- Keeps people beside the hoist motors away from the place where ropes run onto a turning drum.
- Datum: the drum's axis, which is level; distances are toward the motors.
- Drum: 1,580 mm long over its end discs, which are 1,300 mm across. The ropes leave downward, 600 mm from the axis and up to 396 mm to either side of the drum's middle.
- Floor: a steel plate 815 mm below the axis. Its rope opening ends 750 mm from the axis.
- Nothing may stand more than 1,050 mm from the axis, where the brake covers begin.
- It must stand up by itself, against wind and a person leaning on it.
- Outdoors, on a moving trolley.
- 60 a year, two to a crane.

A screen 1,888 mm wide and 1,800 mm high covers the whole drum and rises 985 mm above its axis, where the ropes meet the drum. ISO 13857 reckons with a reach of 850 mm, and that place is √(985² + 200²) ≈ 1,005 mm from the top edge. With a height of 1,400 mm it would be only √(585² + 200²) ≈ 620 mm.

A flat sheet of that size would sway, so both upright edges are folded. The Z shape stands on the floor plate by itself and needs no posts. The sheet is 6 mm thick: under a push of 500 N, a strip of the face 600 mm high, held only at its ends, bends by about 31 mm. At 3 mm it would bend by about 250 mm, and touch the drum.

The face stands 800 mm from the axis: 50 mm behind the edge of the rope opening, so that its foot has plate to be welded to, and 150 mm clear of the drum's discs. The inner fold, toward the trolley's middle, points away from the drum and ends 1,000 mm from the axis, short of the brake covers.

It is S235 sheet, cut and folded twice with 24 mm inside radius. At about 230 kg it is set in place with a hoist.

Upright edges 780 mm from the drum's middle would leave only √(384² + 200²) ≈ 430 mm to the ropes. So the inner end runs on to 1,030 mm from the middle, and the way round its 200 mm fold is 200 + √(634² + 200²) ≈ 865 mm.

At the outer end, a longer face alone wouldn't do: a person could walk round it and reach in over the stool of the drum's end bearing, which is only 610 mm high. There the sheet turns toward the drum instead, and runs in between the end disc and the stool until 150 mm from the axis. From its free edge an arm has to go 650 - 150 = 500 mm out to the disc's rim and 790 - 396 = 394 mm along the drum, 894 mm in all. This fold stands 62 mm clear of the disc and 2 mm from the stool, and is welded to the stool, so that it can't be pushed onto the disc. It leaves 50 mm beside the collar of the drum's shaft, and the drum still lifts out upward.

The two ends differ, but top and bottom are alike, so one part serves both drums: the second guard stands upside down. The trolley's designer is asked to place it so, and to add the welds to the stools.

The part in OpenSCAD (millimetres):

```openscad
// Drum guard.
//
// X runs along the drum from its middle to its outer end, Y toward the motors, Z up.
// The origin lies 600 mm from the drum's axis toward the motors, and 85 mm above it.
// The other drum's guard is the same part, turned upside down.

$fn = 96;

FOLD = 4;  // inside radius of a fold, in thicknesses
DRUM_L = 1500;
DRUM_GUARD_IN = -DRUM_L / 2 - 280;
DRUM_GUARD_OUT = DRUM_L / 2 + 102;  // the outer fold stands between the drum's end disc and its bearing's stool
DRUM_GUARD_LINE = [
    [DRUM_GUARD_OUT, -450], [DRUM_GUARD_OUT, 200],
    [DRUM_GUARD_IN, 200], [DRUM_GUARD_IN, 400]
];  // before the ropes' nips
DRUM_GUARD_H = 1800;  // no edge is within an arm's reach, 850, of the nips
SHEET = 3;

thick = 2 * SHEET;
inside = FOLD * thick;
outside = (FOLD + 1) * thick;

// A quarter turn about a fold's centre.
function arc(centre, radius, from, to) =
    let (steps = $fn / 4)
    [for (i = [0 : steps])
        let (a = from + (to - from) * i / steps)
        centre + radius * [cos(a), sin(a)]];

// The face of the folded plate that lies d to the right of the line.
function fold_face(line, d) = concat(
    [line[0] + [d, 0]],
    arc(line[1] - [inside, inside], inside + d, 0, 90),
    arc(line[2] + [outside, outside], outside - d, 270, 180),
    [line[3] + [d, 0]]
);

function reversed(points) = [for (i = [len(points) - 1 : -1 : 0]) points[i]];

module folded(line, thick, width) {
    linear_extrude(height = width, center = true)
        polygon(concat(fold_face(line, thick), reversed(fold_face(line, 0))));
}

folded(DRUM_GUARD_LINE, thick, DRUM_GUARD_H);
```
